Two parallel leg tubes of a folding table need tying together near the floor, so that they move as one frame.

- The tubes are 28 mm square with a 2 mm wall, and their centres are 482.5 mm apart.
- The tie is welded to their upper faces, centred 165 mm from the floor ends. Take the plane of those faces as datum.
- When the table folds, a second pair of legs comes up between the tubes until its faces reach the datum plane. The tie must stop it there and may not dip below the plane.
- A 200 N shove on the table's side puts about 49 N·m into each joint, in the plane of the two tubes.
- Dry workshop, 2,000 a year.

A plain flat bar meets all of this. Its underside lies in the plane of the tube faces, so the second pair of legs lands on it with the tubes level.

The shove bends the bar in its own plane, on its 30 mm width. With 4 mm thickness that gives 4 x 30² / 6 = 600 mm³, and 49 N·m makes about 81 MPa. A round bar of the same area would have less than a third of that modulus.

The bar is 4 mm thick, twice the tube wall, which keeps the two close enough for a sound fillet weld. It is 500.5 mm long, 10 mm less than the width over the tubes, so each tube shows a 5 mm land for the weld bead.

It is S355 bar, sawn to length with no holes.

The model, in build123d:

```python
"""Long strap."""

from build123d import *

GRID = 50.8
ANGLE_T, GAUGE = 3, 16  # steel angle of the table's frame: its thickness, and from its outer corner to its screws
SIDE_Y = 5 * GRID
CROSS_L = 2 * (SIDE_Y + GAUGE - ANGLE_T)  # inside width of the table's frame, from which the tubes' spacing follows
TUBE = 28
STRAP_W, STRAP_T, WELD_LAND = 30, 4, 5
LUG_T = 10
THRUST_T = 1.5
SHORT_SLEEVE_L = 12
PLAY = 0.25
SEAT = TUBE / 2 + PLAY  # from the middle of a tube to the head, washer or sleeve beside it
LUG_Y = CROSS_L / 2 - LUG_T
LONG_Y = LUG_Y - THRUST_T - SEAT
SHORT_Y = LONG_Y - SHORT_SLEEVE_L - 2 * SEAT
LONG_STRAP_L, SHORT_STRAP_L = (2 * (y - WELD_LAND) + TUBE for y in (LONG_Y, SHORT_Y))
length = LONG_STRAP_L

with BuildPart() as bar:
    with BuildSketch():
        Rectangle(length, STRAP_W)
    extrude(amount=STRAP_T)

result = bar.part
```
